Design the driven one of a malt mill's two crushing rollers, 1,000 a year. Distances run from its middle.

- **Partner:** 35 mm across, axes 35.1 to 37.1 mm apart, for gaps of 0.1 to 2.1 mm.
- **Bushes:** bore 15 mm, from flange faces at 85.75 to 102.75 mm. The flanges are 23 mm across, with a 1.5 mm mouth radius, and take end thrust.
- **Bush carriers:** end at 111.75 mm.
- **Hopper ends:** 1 mm sheets, inner faces at 74.2 mm, reaching to 13.1 mm from the axis. Kernels of 2.2 mm mustn't slip past them.
- **Rubber rings:** bore 18 mm, width 6 mm, centred at 80.5 mm.
- **Drive, front end:** an M8 x 20 screw with a 6.8 mm lock nut and 2 mm between nut and head.

It sees 2,000 N across, 10 N m and 150 rpm, in abrasive husk dust. It must draw in dry 3 mm kernels.

Husks wear steel and kernels must be gripped, so the roller is case-hardening steel 16MnCr5: turned, knurled, hardened, then ground on its journals between 60 degree centres.

The barrel is 35 mm across and 146 mm long, which leaves 1.2 mm to the hopper sheets. Its 92 straight vees are 0.5 mm deep, with 0.2 mm lands between. Beyond it, 23 mm necks pass inside the sheets and carry 19 mm grooves for the rings.

The shoulders are 171 mm apart, for 0.5 mm of end float. Journals of 14.94 mm run with 0.06 mm of play. A relief 14.2 mm across lets the grinding wheel run out, and its 1 mm root radius suits the quench. Bending there is 1,000 × 8.5 / 281 = 30 MPa.

The front journal stands 4.75 mm out of its carrier, so the lock nut can jam on it. The M8 thread is 16 mm deep, behind a 10 mm centre whose cone lies outside the thread.

The part in CadQuery (millimetres):

```python
"""Driven roller."""

from math import pi, radians, sqrt, tan
import cadquery as cq

M8 = 8
TAP_DRILL = {M8: 6.8}
CHAMFER, CHIP_ROOM = 0.5, 4
KNURL_PITCH, KNURL_DEPTH = 1.2, 0.5  # straight knurl
BUSH_ID = 15
FLANGE_D = 23
ROLLER_D, ROLLER_L = 35, 171
KNURL_L, NECK_D = 146, FLANGE_D  # the barrel ends in two necks, which carry the friction rings
JOURNAL_PLAY = 0.06
JOURNAL_D = BUSH_ID - JOURNAL_PLAY
DRIVE_JOURNAL = 31
REAR_JOURNAL = 26
RELIEF_D, ROOT_R = 14.2, 1  # run-out for the grinding wheel; round roots for the quench
CENTRE_D, DRIVE_CENTRE_D = 3.5, 10  # 60 degree centres for grinding, in the rear and the drive end
DRIVE_END = ROLLER_L / 2 + DRIVE_JOURNAL
DRIVE_THREAD = 16
RING_W = 6
RING_Y = 80.5
RING_SEAT_D = 19


def turned(profile):
    """A closed profile in XZ, revolved about the roller's axis."""
    return profile.close().revolve(360, (0, 0, 0), (0, 1, 0))


def tapped(d, depth, centre_d):
    """A blind tapped hole down from the drive end, drilled deeper than its thread, with a 60 degree centre."""
    drill = TAP_DRILL[d]
    return turned(
        cq.Workplane("XZ", origin=(0, 0, DRIVE_END)).polyline([
            (0, 0),
            (centre_d / 2, 0),
            (d / 2, -(centre_d - d) / 2 / tan(radians(30))),
            (d / 2, -depth),
            (drill / 2, -depth),
            (drill / 2, -depth - CHIP_ROOM),
            (0, -depth - CHIP_ROOM - 0.18 * drill),
        ])
    )


def centre_hole(d, z):
    """A 60 degree centre up from z."""
    return turned(
        cq.Workplane("XZ", origin=(0, 0, z)).polyline([(0, 0), (d / 2, 0), (0, d / 2 / tan(radians(30)))])
    )


def knurl(d, start, length):
    """The vees of a straight knurl."""
    return (
        cq.Workplane("XY", origin=(0, 0, start))
        .polarArray(d / 2, 0, 360, round(pi * d / KNURL_PITCH))
        .polygon(4, 2 * KNURL_DEPTH)
        .extrude(length)
    )


def neck(journal):
    """The neck with its ring groove, and the journal, on the +z end of the barrel."""
    neck_r, seat_r, journal_r = NECK_D / 2, RING_SEAT_D / 2, JOURNAL_D / 2
    start, shoulder = KNURL_L / 2, ROLLER_L / 2
    end = shoulder + journal
    low, high = RING_Y - RING_W / 2, RING_Y + RING_W / 2
    mid = ROOT_R * (1 - sqrt(0.5))  # from a sharp root to the middle of its arc, along x and z
    relief_r = RELIEF_D / 2 + ROOT_R
    relief_end = shoulder + ROOT_R + sqrt(ROOT_R**2 - (relief_r - journal_r) ** 2)
    return turned(
        cq.Workplane("XZ")
        .moveTo(0, start)
        .lineTo(neck_r + ROOT_R, start)
        .threePointArc((neck_r + mid, start + mid), (neck_r, start + ROOT_R))
        # ring groove
        .lineTo(neck_r, low)
        .lineTo(seat_r + ROOT_R, low)
        .threePointArc((seat_r + mid, low + mid), (seat_r, low + ROOT_R))
        .lineTo(seat_r, high - ROOT_R)
        .threePointArc((seat_r + mid, high - mid), (seat_r + ROOT_R, high))
        .lineTo(neck_r, high)
        .lineTo(neck_r, shoulder - CHAMFER)
        .lineTo(neck_r - CHAMFER, shoulder)
        # relief and journal
        .lineTo(relief_r, shoulder)
        .threePointArc((RELIEF_D / 2, shoulder + ROOT_R), (journal_r, relief_end))
        .lineTo(journal_r, end - CHAMFER)
        .lineTo(journal_r - CHAMFER, end)
        .lineTo(0, end)
    )


def roller(front, rear):
    """The barrel with its necks and journals; the front one points to +z."""
    return (
        cq.Workplane("XY")
        .cylinder(KNURL_L, ROLLER_D / 2)
        .faces("|Z")
        .edges()
        .chamfer(CHAMFER)
        .union(neck(front))
        .union(neck(rear).mirror("XY"))
        .cut(centre_hole(CENTRE_D, -ROLLER_L / 2 - rear))
        .cut(knurl(ROLLER_D, -KNURL_L / 2, KNURL_L))
    )


result = roller(DRIVE_JOURNAL, REAR_JOURNAL).cut(tapped(M8, DRIVE_THREAD, DRIVE_CENTRE_D))
```
